Make the roof of a damp suction chamber at 3,800 Pa below the air outside, 60,000 a year. From the body's centre and the chassis wall's top (mm), that wall follows 33 radii about (0, ±75), straight sides, a 37 radius in the middle and a motor tunnel, 35.8 wide, to x = 46 at y = 53.6 and half a turn on. Ten 6 mm posts, 1 high, stand at (±26, 102), (37.5, 76), (±37.5, 29) and half a turn on. Sleeved motors, 31 across, lie at y = ±53.6, height 0; gearboxes, 40.8 across up to 4.8, reach 10.6 with a 19.2 tower at (0, ±75). A 64 mm impeller turns in the middle from height 3.6, its 26.2 mm inlet collar reaching down to 1. The roof carries a fan duct at 11.4 on (4, 42.5), (-26, 42.5) and half a turn on, with a 70.2 mm spigot down to 9.2 in the middle; tank lugs at 16 on (±27, 80); and boards at 20 on (21, -59), (-23, -77), (±17, -98), (5, 51), (±16.5, 77), with a plain rest at (-22, -53.6) and a pressure sensor over (19, -82).

One ABS moulding can seal the chamber and carry what stands on it. Its side walls are 1.6 mm, its roof, well and arches 1.8, and the roof lies 10.4 mm above the chassis wall, with a round dome over each gearbox.

The flange rests on the ten posts, 1 mm above the wall. A foam strip 1.5 mm thick is squeezed into that gap. A lip outside the strip is notched for the posts, which place the cover. Arches of 15.1 mm radius press on the motor sleeves and seal them.

The middle sinks into a well of 70.4 mm bore. Its floor stays 0.8 mm under the impeller, and its 27.2 mm opening leaves 0.5 mm round the inlet collar, so little air leaks back.

Posts for duct, boards and tank rise from the roof with cored holes for thread-forming screws. A hollow chimney with a 2 mm hole leads the vacuum to the sensor. All these features draw straight up or down.

The part in CadQuery (millimetres):

```python
"""Inner cover. Heights count from the glass: the chassis wall's top, the brief's height 0, is at z = 38 (MOTOR_Z)."""

import math
import cadquery as cq

WALL, INNER_WALL, DRAFT = 2, 1.8, 0.8
BOSS, PILOT, CLEAR = 6, 2.3, 3.2  # for 2.9 thread-forming screws
SMALL_BOSS = 4.8
SMALL_PILOT = 1.75
DISC_Y = 75
BASE_Z = 20.3
FLOOR_Z = BASE_Z + WALL
CENTRES = 21.4
MOTOR_Z = 38
MOTOR_Y = DISC_Y - CENTRES
SADDLE_R = 15.1
LOBE_R, WELL_R, TUNNEL_X, TUNNEL_HALF, ARCH_X, RIM = 33, 37, 46, 17.9, 12, 1.6
GASKET_GAP = 1
REBATE = 1
REBATE_LIP = 1.2
REBATE_H = 1.6
FLANGE_Z, ROOF_Z, DOME_Z, DOME_D = MOTOR_Z + GASKET_GAP, 48.4, 51.4, 24.4
EARS = [((s * x, s * y), (s * u, s * v)) for s in (1, -1) for (x, y), (u, v) in (  # each with the place where it meets the wall
    ((26, 102), (22.4, 98.2)), ((-26, 102), (-22.4, 98.2)), ((37.5, 76), (32.2, 76)), ((37.5, 29), (32.2, 29)), ((-37.5, 29), (-32.2, 29)))]
EAR_HOLES = [at for at, _ in EARS]
INLET_D = 24
EYE_LIP = 1.1
EYE_GAP = 0.5
DUCT_Z = ROOF_Z + GASKET_GAP
DUCT_EARS = [(s * x, s * 42.5) for s in (1, -1) for x in (4, -26)]
TANK_TOP = 56
TANK_LUGS = [(27, 80), (-27, 80)]
BOARD_Z = 58
MAIN_POSTS, MAIN_REST, CHIMNEY, CHIMNEY_Z = [(21, -59), (-23, -77), (17, -98), (-17, -98)], (-22, -MOTOR_Y), (19, -82), 56.6
BUTTON_POSTS = [(5, 51), (16.5, 77), (-16.5, 77)]


def both(body):
    """A shape and its twin, half a turn away."""
    return body.union(body.rotate((0, 0, 0), (0, 0, 1), 180))


def posts(points, z0, z1, d, draft=DRAFT):
    """Upright rounds of diameter d at z0 that narrow toward z1."""
    height = abs(z1 - z0)
    cone = cq.Solid.makeCone(d / 2, d / 2 - height * math.tan(math.radians(draft)), height,
                             cq.Vector(0, 0, z0), cq.Vector(0, 0, z1 - z0))
    return cq.Workplane("XY").pushPoints(points).eachpoint(lambda loc: cone.moved(loc), True)


def holes(points, z0, z1, d):
    return cq.Workplane("XY", origin=(0, 0, z0)).pushPoints(points).circle(d / 2).extrude(z1 - z0)


def pilots(points, mouth, floor, d=PILOT):
    """Cored holes for thread-forming screws."""
    return posts(points, mouth, floor, d + 0.1, 0.55)


def slab(x0, x1, y0, y1, z0, z1, draft=DRAFT, radius=0):
    outline = cq.Sketch().rect(x1 - x0, y1 - y0)
    if radius:
        outline = outline.vertices().fillet(radius).reset()
    return (
        cq.Workplane("XY", origin=((x0 + x1) / 2, (y0 + y1) / 2, z0))
        .placeSketch(outline)
        .extrude(z1 - z0, taper=draft)
    )


def chamber(inset, z0, z1, draft=DRAFT):
    """Two lobes, the fan well between them, and a tunnel for each motor."""
    r = LOBE_R - inset
    lobes = (
        cq.Workplane("XY", origin=(0, 0, z0))
        .moveTo(r, -DISC_Y)
        .lineTo(r, DISC_Y)
        .threePointArc((0, DISC_Y + r), (-r, DISC_Y))
        .lineTo(-r, -DISC_Y)
        .threePointArc((0, -DISC_Y - r), (r, -DISC_Y))
        .close()
        .extrude(z1 - z0, taper=draft)
    )
    well = cq.Workplane("XY", origin=(0, 0, z0)).circle(WELL_R - inset).extrude(z1 - z0, taper=draft)
    tunnel = slab(0, TUNNEL_X - inset, MOTOR_Y - TUNNEL_HALF + inset, MOTOR_Y + TUNNEL_HALF - inset,
                  z0, z1, draft, 1 + max(RIM - inset, 0) / 2)
    return lobes.union(well).union(both(tunnel))


def saddle(r=SADDLE_R):
    """A round bar along the motor's axis."""
    return cq.Workplane(cq.Plane((0, MOTOR_Y, MOTOR_Z), (0, 0, 1), (1, 0, 0))).circle(r).extrude(60)


def arches():
    """The inner cover's humps over the motors."""
    ends = slab(ARCH_X - INNER_WALL, TUNNEL_X - 0.2, 20, 90, FLANGE_Z, BOARD_Z)
    return both(saddle(SADDLE_R + INNER_WALL).intersect(ends))


ceiling, well_floor = ROOF_Z - INNER_WALL, FLANGE_Z + INNER_WALL
room = (
    chamber(INNER_WALL - 0.2, FLANGE_Z, ceiling)
    .union(both(saddle().intersect(slab(ARCH_X, 55, 20, 90, MOTOR_Z, BOARD_Z))))
    .union(posts([(0, DISC_Y), (0, -DISC_Y)], ceiling - 1, DOME_Z - INNER_WALL, DOME_D - 2 * INNER_WALL))
    .cut(posts([(0, 0)], ROOF_Z, FLANGE_Z - 1, 2 * WELL_R))
    .cut(posts(DUCT_EARS, ROOF_Z, FLANGE_Z + 1, BOSS + 0.2))
)

# the lip is notched for the chassis' posts, which so place the cover
lip = (
    chamber(-REBATE - REBATE_LIP, FLANGE_Z - REBATE_H, FLANGE_Z, 0)
    .cut(chamber(-REBATE, FLOOR_Z, FLANGE_Z, 0))
    .cut(holes(EAR_HOLES, FLOOR_Z, FLANGE_Z, BOSS + 0.2))
    .cut(both(slab(TUNNEL_X - 2, 60, 20, 90, FLOOR_Z, FLANGE_Z, 0)))
)

cover = (
    chamber(0, FLANGE_Z, ROOF_Z)
    .union(arches())
    .union(chamber(-REBATE - REBATE_LIP, FLANGE_Z, FLANGE_Z + WALL, 0))
    .union(lip)
)
for (x, y), (u, v) in EARS:
    ear = (
        cq.Workplane("XY", origin=((x + u) / 2, (y + v) / 2, FLANGE_Z))
        .slot2D(math.hypot(x - u, y - v) + 7.6, 7.6, math.degrees(math.atan2(y - v, x - u)))
        .extrude(WALL)
    )
    cover = cover.union(ear)

cover = (
    cover
    .union(posts([(0, DISC_Y), (0, -DISC_Y)], ROOF_Z - 1, DOME_Z, DOME_D))
    .cut(room)
    .cut(posts([(0, 0)], ROOF_Z, well_floor, 2 * (WELL_R - INNER_WALL)))
    .cut(holes([(0, 0)], FLANGE_Z, ROOF_Z, INLET_D + 2 * (EYE_LIP + EYE_GAP)))
    .cut(holes(EAR_HOLES, FLANGE_Z, ROOF_Z, CLEAR))
    .union(holes(DUCT_EARS, ROOF_Z, DUCT_Z, BOSS))
    .cut(pilots(DUCT_EARS, DUCT_Z, FLANGE_Z + 2.2))
    .union(posts(MAIN_POSTS + BUTTON_POSTS, BOARD_Z, ROOF_Z, SMALL_BOSS, -DRAFT))
    .union(posts([MAIN_REST], BOARD_Z, MOTOR_Z + SADDLE_R + 1, 2.6, -1))
    .union(posts(TANK_LUGS, TANK_TOP - WALL, ROOF_Z, SMALL_BOSS, -DRAFT))
    .cut(pilots(MAIN_POSTS + BUTTON_POSTS, BOARD_Z, ROOF_Z, SMALL_PILOT))
    .cut(pilots(TANK_LUGS, TANK_TOP - WALL, ROOF_Z, SMALL_PILOT))
)

# chimney that leads the vacuum to the pressure sensor
cover = (
    cover
    .union(posts([CHIMNEY], ROOF_Z, CHIMNEY_Z, 10))
    .cut(posts([CHIMNEY], CHIMNEY_Z, ROOF_Z, 6.6))
    .cut(holes([CHIMNEY], ceiling, ROOF_Z, 2))
)

result = cover
```
